Beside an underwater vehicle's camera dome, two sealed lamps stand on hollow stalks. Each needs a smooth cover that stays on without screws of its own.

Datum: lamp axis and lamp front face; "down" is toward the hull.
- Lamp body: 23 mm diameter, 23 mm long, window opening 16.5 mm. The cover slides on from behind.
- Stalk: a round shoulder 14.6 mm below the axis, 16.5 mm behind the front. Above it a flat-sided tongue, 7.8 mm across and 9.3 mm along, enters the lamp body.
- Two M3 set screws in the body, 7.5 mm below the axis, grip the tongue from both sides; a key must reach them.
- The camera dome, 35 mm in radius, is centred 71 mm below and 27.5 mm ahead. Reduce stray light toward it.
- Flooded, to 50 m; knocks from handling.
- 240 a year.

The stalk can do the fastening. Its tongue passes through a socket in the cover, 8.1 × 9.6 mm, before it enters the lamp body. Once the set screws grip the tongue, the cover can move neither along nor round the lamp. Two 3.4 mm side holes admit the key.

Sintered PA12, painted, suits the mixed shape and survives knocks. The bore is 23.2 mm, and the wall round it 2.2 mm. The underside is flat at 14.6 mm below the axis, so it rests on the stalk's shoulder. The back extends 8 mm behind the lamp and is well rounded, so that lines slide off.

At the front, the lower edge runs on as a 5 mm lip. It stops light from the window's hull-side edge beyond about 37° from the axis. Seen from there the dome begins at about 36°, so nearly all of it is shaded. Light from the far side still passes, so the lip reduces glare but doesn't end it.

Two shallow lines run beside each key hole.

CAD program (build123d, mm):

```python
"""Lamp housing."""

import math
from build123d import *

JOINT_LINE = (0.5, 0.35)
LAMP_D = 23
LAMP_L = 23
STALK_Z = -16.5
LAMP_SET_Y = -7.5
STALK_SOCKET = (8, 9.5, 2.5)
STALK_PIN_END = 4
HOUSING_R, HOUSING_L, HOUSING_BASE, HOUSING_LIP = 13.8, 31, 14.6, 5
X = Vector(1, 0, 0)
Y = Vector(0, 1, 0)


def place(at, axis, across=None):
    return Location(Plane(Vector(at), x_dir=across, z_dir=axis))


def profile(*points):
    """Half section of a turned piece from (r, z) or (r, z, chamfer)."""
    with BuildSketch(Plane.XZ) as section:
        Polygon(*[p[:2] for p in points], align=None)
        for p in points:
            if len(p) > 2:
                chamfer(section.vertices().sort_by_distance((p[0], p[1], 0))[0], p[2])
    return section.sketch


def outline(points, radius=0):
    """A polygon from (x, y) or (x, y, corner radius)."""
    with BuildSketch() as shape:
        Polygon(*[p[:2] for p in points], align=None)
        for p in points:
            if r := (p[2] if len(p) > 2 else radius):
                fillet(shape.vertices().sort_by_distance((p[0], p[1], 0))[0], r)
    return shape.sketch


def rod(d, a, b):
    return Solid.make_cylinder(d / 2, (Vector(b) - Vector(a)).length, Plane(Vector(a), z_dir=Vector(b) - Vector(a)))


def block(xs, ys, zs):
    (x0, x1), (y0, y1), (z0, z1) = sorted(xs), sorted(ys), sorted(zs)
    return Solid.make_box(x1 - x0, y1 - y0, z1 - z0, Plane((x0, y0, z0)))


def revolved(*points):
    with BuildPart() as body:
        revolve(profile(*points), Axis.Z)
    return body.part


def cut(tool, *places):
    add([at * tool for at in places] if places else tool, mode=Mode.SUBTRACT)


def stalk_plan(grow=0):
    """Section of the socket for the stalk's tongue, or of what goes into it."""
    width, length, corner = STALK_SOCKET
    return outline([(a * (width / 2 + grow), b * (length / 2 + grow)) for a, b in ((-1, -1), (1, -1), (1, 1), (-1, 1))], corner + grow)


def stalk_socket(grow=0):
    with BuildPart() as socket:
        extrude(place((0, -STALK_PIN_END, STALK_Z), -Y, X) * stalk_plan(grow), LAMP_D, dir=-Y)
    return socket.part


corner, flank = 5, 4
with BuildPart() as housing:
    with BuildSketch(Plane.XY.offset(-HOUSING_L)) as section:
        with BuildLine():
            crown = CenterArc((0, 0), HOUSING_R, flank, 180 - 2 * flank)
            feet = [crown @ k + (crown % k) * (2 * k - 1) * ((crown @ k).Y + HOUSING_BASE) / math.cos(math.radians(flank)) for k in (0, 1)]
            Polyline(crown @ 0, feet[0], feet[1], crown @ 1)
        make_face()
        fillet(section.vertices().group_by(Axis.Y)[0], corner + 3.5)
    extrude(amount=HOUSING_L + HOUSING_LIP)
    fillet(housing.faces().sort_by(Axis.Z)[0].edges(), corner + 1)
    with BuildSketch(Plane.YZ):  # the lip that shades the dome
        Polygon((20, 0), (0, 0), (-HOUSING_BASE + 3, HOUSING_LIP), (-HOUSING_BASE + 3, 10), (20, 10), align=None)
    extrude(amount=25, both=True, mode=Mode.SUBTRACT)
    with BuildSketch(Plane.XZ):  # the front narrows toward the window
        Polygon((25, -9), (HOUSING_R + 1.5, -9), (HOUSING_R - 0.4, 0), (HOUSING_R - 3.5, HOUSING_LIP + 1), (25, HOUSING_LIP + 1), align=None)
        mirror(about=Plane.YZ)
    extrude(amount=25, both=True, mode=Mode.SUBTRACT)
    cut(revolved((0, -LAMP_L), (LAMP_D / 2 + 0.1, -LAMP_L), (LAMP_D / 2 + 0.1, 0.5), (LAMP_D / 2 + 0.7, HOUSING_LIP + 1), (0, HOUSING_LIP + 1)))
    cut(stalk_socket(0.05))
    skin = extrude(offset(section.sketch, -JOINT_LINE[1], mode=Mode.PRIVATE), HOUSING_L, mode=Mode.PRIVATE)
    cut([block((-25, 25), (LAMP_SET_Y - 2, 4), (z - JOINT_LINE[0] / 2, z + JOINT_LINE[0] / 2)) - skin for z in (STALK_Z - 4, STALK_Z + 4)])  # lines beside the set screws
    cut(rod(3.4, (-25, LAMP_SET_Y, STALK_Z), (25, LAMP_SET_Y, STALK_Z)))

result = housing.part
```
